Each boom of a lift-rotor drone is a carbon tube, 25 mm across, inside a smooth two-part casing. This is the casing's lower half. The tube carries all rotor and tail loads; the casing carries only air pressure, about 350 Pa in the rotors' wash.

x is forward, on the tube's axis, where the halves meet.
- Upper half's outline at the joint, half width: 16.6 at x = -898, 19 at -530 to -440, 22 at -350 to -30, 19 at 80 to 225, 47 at the rotors (x = -671 and 366). It ends in a 58 mm round nose ahead of the front rotor.
- Two formers, 17.7 in half width and in depth, at x = 150 and -470. Their sides lean in 3 degrees like the casing's, which puts them up to 0.35 inside a true circle.
- A 30 mm spigot at the rear end.
- A motor controller under each rotor, 72 x 35, canted 4 degrees about the boom's axis with the rotor, its lower edge reaching 33.6 below the axis. Its fins need the open air.
- 300 a year.

With the tube as structure, the casing can be a thin formed shell. I use polycarbonate sheet, 1.2 mm thick in the finished wall, over a tool, then trim it on a router and paint it. Splitting the boom on its axis gives a half that lifts straight off the tool.

The shell is 1.32 m long. Along most of it the section is close to a half circle over the formers; under the rotors it flares to 94 mm and 25 mm deep. A deeper flare could enclose the controllers, but they would lose the wash that cools them. So I cut a 78 x 48 mm opening under each rotor, with 8 mm corners. The fins stand 6 to 9 mm below the flare, as the controller is canted, and the space at the sides, about 5 mm on one and 8 mm on the other, lets air in to the motor.

The rim stops 0.09 mm short of the axis, half the glue line. At the rear the shell fits over the 30 mm spigot.

The model, in CadQuery:

```python
"""Boom lower shell."""

import math
import cadquery as cq

BOOM_SKIN = 1.2
SEAM = 0.09  # each half shell ends this far from its parting: half the glue line
BOND = 0.15  # glue line between a skin and what is bonded in it
SKIRT = 3  # a skin's room runs this far past its rim
RUN_OUT = 6  # and this far past an open end
BELLY_LEAN = 3
FRONT_ROTOR_X, REAR_ROTOR_X = 366, -671
BOOM_END_X, SEAT_R = -898, 58
BOOM_R = 19
BOOM = ((-970, 16.4, 16.4, 16.4, 2, 2), (-898, 16.6, 16.6, 16.6, 2, 2), (-800, 17.5, 17.5, 17.5, 2, 2), (-755, 20, 19, 19, 2.1, 2), (-720, 33, 22, 22, 2.7, 2.1), (-695, 44, 24, 24, 3.3, 2.3),
        (-671, 47, 24, 25, 3.5, 2.4), (-647, 44, 24, 24, 3.3, 2.3), (-622, 34, 22.5, 22.5, 2.7, 2.1), (-585, 22, 20, 20, 2.1, 2), (-530, BOOM_R, BOOM_R, BOOM_R, 2, 2), (-440, BOOM_R, BOOM_R, BOOM_R, 2, 2),
        (-400, 20, 22, 19.5, 2.5, 2.1), (-350, 22, 28.3, 21, 5, 2.5), (-30, 22, 28.3, 21, 5, 2.5), (20, 20.5, 24, 20, 3, 2.2), (80, BOOM_R, BOOM_R, BOOM_R, 2, 2), (225, BOOM_R, BOOM_R, BOOM_R, 2, 2),
        (280, 23, 20.5, 20.5, 2.1, 2), (317, 34, 22.5, 22.5, 2.7, 2.1), (342, 44, 24, 24, 3.3, 2.3), (366, 47, 24, 25, 3.5, 2.4))
CONTROLLER_OPENING = (78, 48, 8)  # length, width, corner radius


def sin(degrees):
    return math.sin(math.radians(degrees))


def cos(degrees):
    return math.cos(math.radians(degrees))


def tan(degrees):
    return math.tan(math.radians(degrees))


def bisect(values, x):
    """How many of the rising values lie at or before x."""
    return sum(value <= x for value in values)


def along(rows, x):
    """The row at x, on smooth curves that pass through the given rows and never overshoot them."""
    k = min(max(bisect([row[0] for row in rows], x) - 1, 0), len(rows) - 2)
    step = rows[k + 1][0] - rows[k][0]
    t, values = (x - rows[k][0]) / step, []
    for i in range(1, len(rows[0])):
        rates = [(b[i] - a[i]) / (b[0] - a[0]) for a, b in zip(rows, rows[1:])]
        slopes = [rates[0], *(2 * p * q / (p + q) if p * q > 0 else 0 for p, q in zip(rates, rates[1:])), rates[-1]]
        values.append((1 + 2 * t) * (1 - t) ** 2 * rows[k][i] + t * (1 - t) ** 2 * step * slopes[k] + t * t * (3 - 2 * t) * rows[k + 1][i] + t * t * (t - 1) * step * slopes[k + 1])
    return values


def arch(half, rim, peak, fullness, lean, skirt=0):
    """Points (y, z) at even steps round half a section, from its rim over its peak; fullness 2 is an ellipse, 5 nearly square."""
    high = peak - rim
    inset = min(tan(lean) * abs(high), 0.4 * half)
    rises = [sin(k / 2) ** (2 / fullness) for k in range(181)]
    fine = [((half - inset * rise) * abs(cos(k / 2)) ** (2 / fullness), rim + high * rise) for k, rise in enumerate(rises)]
    if skirt:
        fine = [(half + tan(lean) * skirt, rim - math.copysign(skirt, high)), *fine]
    run = [0]
    for a, b in zip(fine, fine[1:]):
        run.append(run[-1] + math.dist(a, b))
    points = []
    for s in (run[-1] * k / 10 for k in range(10)):
        i = bisect(run, s) - 1
        points.append(tuple(a + (b - a) * (s - run[i]) / (run[i + 1] - run[i]) for a, b in zip(fine[i], fine[i + 1])))
    return [*points, (0, peak), *((-y, z) for y, z in reversed(points))]


def inside(lines, x, wall):
    """A section's sizes (half width, rim, peak, fullness) at x, a wall's thickness further in."""
    (half, rim, peak, fullness), ahead, behind = lines(x), lines(x + 0.5), lines(x - 0.5)
    return half - wall * math.hypot(1, ahead[0] - behind[0]), rim, peak - math.copysign(wall * math.hypot(1, ahead[2] - behind[2]), peak - rim), fullness


def stations(lines, start, end, step):
    """Places along x, closer together where the outline turns in."""
    places = [start]
    while places[-1] < end:
        slope = abs(lines(places[-1] + 0.5)[0] - lines(places[-1] - 0.5)[0])
        places.append(places[-1] + step / (1 + 2.5 * slope + slope ** 2))
    return [start + (x - start) * (end - start) / (places[-1] - start) for x in places]


def slab(x0, x1, z0=-300, z1=300):
    return cq.Workplane("XY").box(x1 - x0, 600, z1 - z0, centered=(False, True, False)).translate((x0, 0, z0))


def hull(rows, lean, skirt, start, end=1000, breaks=()):
    """A smooth half body through rows (x, half width, rim, peak, fullness), cut square at its start and end; a long one is lofted in lengths."""
    wires = []
    for x, *sizes in rows:
        points = [cq.Vector(x, y, z) for y, z in arch(*sizes, lean, skirt)]
        wires.append(cq.Wire.assembleEdges([cq.Edge.makeSpline(points, parameters=list(range(len(points)))), cq.Edge.makeLine(points[-1], points[0])]))
    cuts = [0, *(bisect([row[0] for row in rows], x) for x in breaks), len(rows) - 1]
    first, *rest = (cq.Solid.makeLoft(wires[a:b + 1]) for a, b in zip(cuts, cuts[1:]))
    return cq.Workplane(obj=first.fuse(*rest) if rest else first).intersect(slab(start, end))


def boom_body(wall=0):
    """The boom below its axis: a tube that flares into two motor seats and squares up under the wing."""
    def lines(x):
        half, _, deep, _, below = along(BOOM, min(x, FRONT_ROTOR_X))
        return half, 0, -deep, below

    rows = [(x, *inside(lines, x, wall)) for x in stations(lines, BOOM_END_X - 70, FRONT_ROTOR_X, 18)]
    _, half, _, peak, fullness = rows[-1]
    for turn in (14, 28, 41, 53, 64, 74, 82):
        rows.append((FRONT_ROTOR_X + (SEAT_R - wall) * sin(turn), half * cos(turn), 0, peak * (1 - sin(turn) ** fullness) ** (1 / fullness), 2 + (fullness - 2) * cos(turn)))
    return hull(rows, BELLY_LEAN, SKIRT if wall else 0, BOOM_END_X - (RUN_OUT if wall else 0), breaks=(-500, -460, -180))


def boom_openings():
    # each controller's fins stand out into the rotor's wash, and its motor draws air in beside them
    length, width, corner = CONTROLLER_OPENING
    return (
        cq.Workplane("XY")
        .pushPoints([(FRONT_ROTOR_X, 0), (REAR_ROTOR_X, 0)])
        .box(length, width, 120)
        .edges("|Z")
        .fillet(corner)
    )


result = (
    boom_body()
    .intersect(slab(BOOM_END_X + BOND, 500, -60, -SEAM))
    .cut(boom_body(BOOM_SKIN))
    .cut(boom_openings())
)
```
